When the cable plug is screwed on a motor's power socket, something must keep coolant away from the contacts. That is this part, and we use 30,000 a year.

The contacts stand in a plastic block, 12 by 13.4 mm, that rises 2.7 mm out of a flat frame. Between block and frame there is an open joint of about 0.15 mm, which needs covering too. Two ears on the frame, 16 mm apart, stand at either end of the block's longer side. Along the other direction the frame is 19.5 mm wide.

The plug comes down flat round the block, pulled by two M3 screws. It will be taken off and put back during service, and the seal must stay on the motor when that happens, without adhesive. Expect oil and coolant.

Oil and coolant point to NBR, and a flat mat cut on a steel-rule die is enough, since both faces that it seals are flat.

To stay on without adhesive, it has to grip the block. The opening is 11.5 by 12.9 mm, half a millimetre smaller than the block each way, so the rubber stretches by about 4 per cent and holds itself when the plug comes off. It also lies right across the joint between block and frame and closes that with the same squeeze.

Outside it is 15.4 mm from ear to ear and 18 mm the other way. A 16 mm square would fill the space between the ears, but it fails in two ways. Stretched over the block, it grows to about 16.4 mm from ear to ear, 0.4 mm more than there is room for, so it bunches or rides up the ears instead of lying flat. And being square, it can be started on the block a quarter turn wrong: the 12.9 mm of the opening then lies along the block's 12 mm, stands up to 0.45 mm off it on two sides and leaves the joint bare. Cut to 15.4 mm, the mat measures about 15.9 mm between the ears once it is on. At 18 mm the other way, it stays within the frame's 19.5 mm, and is too long to go between the ears the wrong way round. The sealing land is about 3.2 mm on two sides and 1.2 mm on the sides toward the ears. It is 1 mm thick, so 1.7 mm of the block still stands above it to guide the plug.

The model, in OpenSCAD:

```openscad
// Power plug seal.

$fn = 96;

EAR_FROM = 8;
BLOCK = [12, 13.4];
MAT_THICK = 1;
MAT_GRIP = 0.25;
MAT_LONG = 18;  // too long to go between the ears a quarter turn wrong
MAT_WIDE = 2 * EAR_FROM - 2 * MAT_GRIP - 0.1;  // from ear to ear, with room to grow when it is stretched over the block

module rounded_rectangle(size, r) {
    offset(r = r)
        square([size[0] - 2 * r, size[1] - 2 * r], center = true);
}

linear_extrude(height = MAT_THICK)
    difference() {
        rounded_rectangle([MAT_LONG, MAT_WIDE], 0.5);
        rounded_rectangle([BLOCK[0] - 2 * MAT_GRIP, BLOCK[1] - 2 * MAT_GRIP], 0.6);
    }
```
